This sleeve carries the last gear of a rail cart's reducer and passes up to 950 N m to the axle inside it, a 74.95 mm bar with a 20 × 12 × 110 key, onto which the reducer must slide by hand. From the housing's middle plane, 95 mm bearings 18 wide sit from 58 to 76 on both sides, 95 mm lip seals from 79 to 91, and the gear, with a 110 mm bore and a 28 × 10 × 40 key, from +10 to +52, with a loose spacer between it and the bearing at +58; between −26 and +4 a neighbouring gear of 56.5 mm radius turns on an axis 106 away. Collars on the axle hold the sleeve endways at its two ends, its underside dips in the gears' oil bath, and 120 are needed a year.

The neighbouring gear comes within 49.5 mm of this axis, so the sleeve is necked to 96 mm there and clears it by 1.5 mm. The rest steps up from the 95 mm bearings to the 110 mm gear seat, with a 116 mm collar to stop the gear.

I turn it from C45 tube, 200 mm long, and grind the seats. The gear's seat is 0.08 oversize for a shrink fit, with the key as a second hold. Since that fit squeezes the bore, the sleeve touches the axle only on a 36 mm land at each end and is relieved by 0.5 mm between.

The axle's keyway is broached right through, opposite the gear's key. At 950 N m the axle's key bears about 66 MPa on its 90 mm of straight flank. The wall is thinnest at the keyway's corners: 3.9 mm under the seal tracks, and less at their tapered tips. Those tracks are 0.08 undersize, so the bearings pass over them freely.

CAD program (build123d, mm):

```python
"""Hollow shaft."""

from collections import namedtuple
from math import acos, cos, degrees, radians, tan
from build123d import *

Key = namedtuple("Key", "w h depth length corner", defaults=[0])  # DIN 6885 A; with a corner radius for its seat, it has square ends
Bearing = namedtuple("Bearing", "d outer w")
AXLE_D = 75
BEARING_FIT = 0.012
TRACK_UNDER = 0.08
REDUCER_KEY = Key(20, 12, 7.5, 110)
Stage = namedtuple("Stage", "module pinion gear centres mid width hand")  # hand of the pinion: 1 right, -1 left
FIRST, SECOND, THIRD = Stage(1.25, 17, 82, 63, -42, 20, 1), Stage(2, 17, 53, 72, -11, 30, -1), Stage(2.5, 17, 66, 106, 31, 42, 1)
PINION_EXTRA = 4
OUTPUT_BEARING = Bearing(95, 130, 18)
OUTPUT_SEAL, INPUT_SEAL = Bearing(95, 120, 12), Bearing(17, 30, 7)  # DIN 3760
OUTPUT_LEAD = (2.5, 6)
FIRST_BORE, SECOND_BORE, OUTPUT_BORE, INPUT_END_D, HOLLOW_L = 24, 28, 110, 14, 200
OUTPUT_SHRINK = 0.08
OUTPUT_COLLAR_D = 116
KEY_END_PLAY = 0.2
HOLLOW_LAND, HOLLOW_RELIEF, HOLLOW_NECK_D = 36, 0.5, 96  # it bears on the axle at its ends only, clear of where the gear squeezes it
FIRST_KEY, SECOND_KEY, OUTPUT_KEY, INPUT_KEY = Key(8, 7, 4, 18), Key(8, 7, 4, 25), Key(28, 10, 6.9, 40, 4), Key(5, 5, 3, 25)
SPACER_D = {"input": 22, "second": 28, "third": 33, "output": 102}
CASE_IN = 58
CASE_PAD = 92
BELL_L = 114
MOTOR_SHAFT_L = 50
JAW_HUB_L = 30
JAW_GAP = 18
MOTOR_Z = -CASE_PAD - BELL_L
INPUT_END_Z = MOTOR_Z + MOTOR_SHAFT_L + JAW_GAP


def outline(points, plane=Plane.XY):
    """A polygon; a third number on a corner rounds it."""
    with BuildSketch(plane) as sketch:
        Polygon(*[p[:2] for p in points], align=None)
        for p in points:
            if len(p) > 2:
                fillet(sketch.vertices().sort_by_distance((*p[:2], 0))[0], p[2])
    return sketch.sketch


def section(points):
    """Half the section of a round piece, as (radius, z)."""
    return outline(points, Plane.XZ)


def shaft_points(start, steps, edge, leads={}):
    """A shaft's outline from (diameter, end) steps, with a chamfer on each outer corner, or the taper (radial, axial) that leads gives a diameter."""
    sizes, points = [0, *(d for d, _ in steps), 0], [(0, start)]
    for k, (d, end) in enumerate(steps):
        radial, axial = leads.get(d, (edge, edge))
        rise, fall = (min(radial, (d - other) / 2) for other in (sizes[k], sizes[k + 2]))
        points += [(d / 2 - rise, start), (d / 2, start + rise * axial / radial)] if rise > 0 else [(d / 2, start)]
        points += [(d / 2, end - fall * axial / radial), (d / 2 - fall, end)] if fall > 0 else [(d / 2, end)]
        start = end
    return [p for p, q in zip(points, points[1:] + [None]) if q is None or abs(p[0] - q[0]) + abs(p[1] - q[1]) > 1e-6] + [(0, start)]


def keyseat(key, d, z):
    """The pocket for a key in a shaft of diameter d, on its +X side."""
    with BuildPart() as pocket:
        with BuildSketch(Plane.YZ.offset(d / 2 - key.depth)):
            with Locations((0, z)):
                if key.corner:
                    RectangleRounded(key.w, key.length + 2 * key.corner, key.corner)
                else:
                    SlotOverall(key.length, key.w, rotation=90)
        extrude(amount=key.h)
    return pocket.part


def keyway_top(key, bore):
    return bore / 2 + key.h - key.depth + 0.4


def keyway(key, bore):
    """The broached slot in a hub, on its +X side."""
    with BuildSketch() as slot:
        Rectangle(keyway_top(key, bore), key.w, align=(Align.MIN, Align.CENTER))
    return slot.sketch


def rectangle(x0, x1, y0, y1, *radius):
    return [(x0, y0, *radius), (x1, y0, *radius), (x1, y1, *radius), (x0, y1, *radius)]


def helix_angle(stage):
    return degrees(acos(stage.module * (stage.pinion + stage.gear) / 2 / stage.centres))


Toothing = namedtuple("Toothing", "module count helix z0 z1 pitch_r tip_r twist")


def toothing(stage, pinion):
    """The gear and the pinion on one shaft have the same hand, so that their thrusts oppose."""
    count, width = (stage.pinion, stage.width + PINION_EXTRA) if pinion else (stage.gear, stage.width)
    helix = helix_angle(stage) * (stage.hand if pinion else -stage.hand)
    r = stage.module * count / 2 / cos(radians(helix))
    return Toothing(stage.module, count, helix, stage.mid - width / 2, stage.mid + width / 2, r, r + stage.module, degrees(width * tan(radians(helix)) / r))


GEARS = [toothing(stage, False) for stage in (FIRST, SECOND, THIRD)]
SHAFT_EDGE = 0.5
INPUT_TRACK, OUTPUT_TRACK = INPUT_SEAL.d - TRACK_UNDER, OUTPUT_SEAL.d - TRACK_UNDER
SEAL_LEADS = {INPUT_TRACK: (2, 4), OUTPUT_TRACK: OUTPUT_LEAD}
HOLLOW_NECK = (GEARS[1].z0 - 2, GEARS[1].z1 + 2)  # room for the second gear
HOLLOW_SHAFT = (-HOLLOW_L / 2, [(OUTPUT_TRACK, -CASE_IN - OUTPUT_BEARING.w - 1), (OUTPUT_BEARING.d + BEARING_FIT, -CASE_IN), (SPACER_D["output"], HOLLOW_NECK[0]),
                                (OUTPUT_COLLAR_D, GEARS[2].z0), (OUTPUT_BORE + OUTPUT_SHRINK, GEARS[2].z1 - 0.5),
                                (OUTPUT_BEARING.d + BEARING_FIT, CASE_IN + OUTPUT_BEARING.w + 1), (OUTPUT_TRACK, HOLLOW_L / 2)])
RELIEF_Z = HOLLOW_L / 2 - HOLLOW_LAND
RELIEF = [(AXLE_D / 2, RELIEF_Z), (AXLE_D / 2 + HOLLOW_RELIEF, RELIEF_Z - 4 * HOLLOW_RELIEF)]
SHAFT_KEYS = [(INPUT_KEY, INPUT_END_D, INPUT_END_Z + JAW_HUB_L / 2), (FIRST_KEY, FIRST_BORE, FIRST.mid), (SECOND_KEY, SECOND_BORE, SECOND.mid),
              (OUTPUT_KEY, OUTPUT_BORE, GEARS[2].z1 - KEY_END_PLAY - OUTPUT_KEY.length / 2)]


def bore_points(d, z0, z1, edge):
    return [(0, z0), (d / 2 + edge, z0), (d / 2, z0 + edge), (d / 2, z1 - edge), (d / 2 + edge, z1), (0, z1)]


with BuildPart() as part:
    revolve(section(shaft_points(*HOLLOW_SHAFT, SHAFT_EDGE, SEAL_LEADS)), Axis.Z)
    revolve(section(rectangle(HOLLOW_NECK_D / 2, OUTPUT_COLLAR_D, *HOLLOW_NECK)), Axis.Z, mode=Mode.SUBTRACT)
    add(keyseat(*SHAFT_KEYS[3]), rotation=(0, 0, 180), mode=Mode.SUBTRACT)
    revolve(section(bore_points(AXLE_D, -HOLLOW_L / 2, HOLLOW_L / 2, 1)), Axis.Z, mode=Mode.SUBTRACT)
    revolve(section([(0, RELIEF_Z), *RELIEF, *[(r, -z) for r, z in reversed(RELIEF)], (0, -RELIEF_Z)]), Axis.Z, mode=Mode.SUBTRACT)
    extrude(keyway(REDUCER_KEY, AXLE_D), HOLLOW_L, both=True, mode=Mode.SUBTRACT)

result = part.part
```
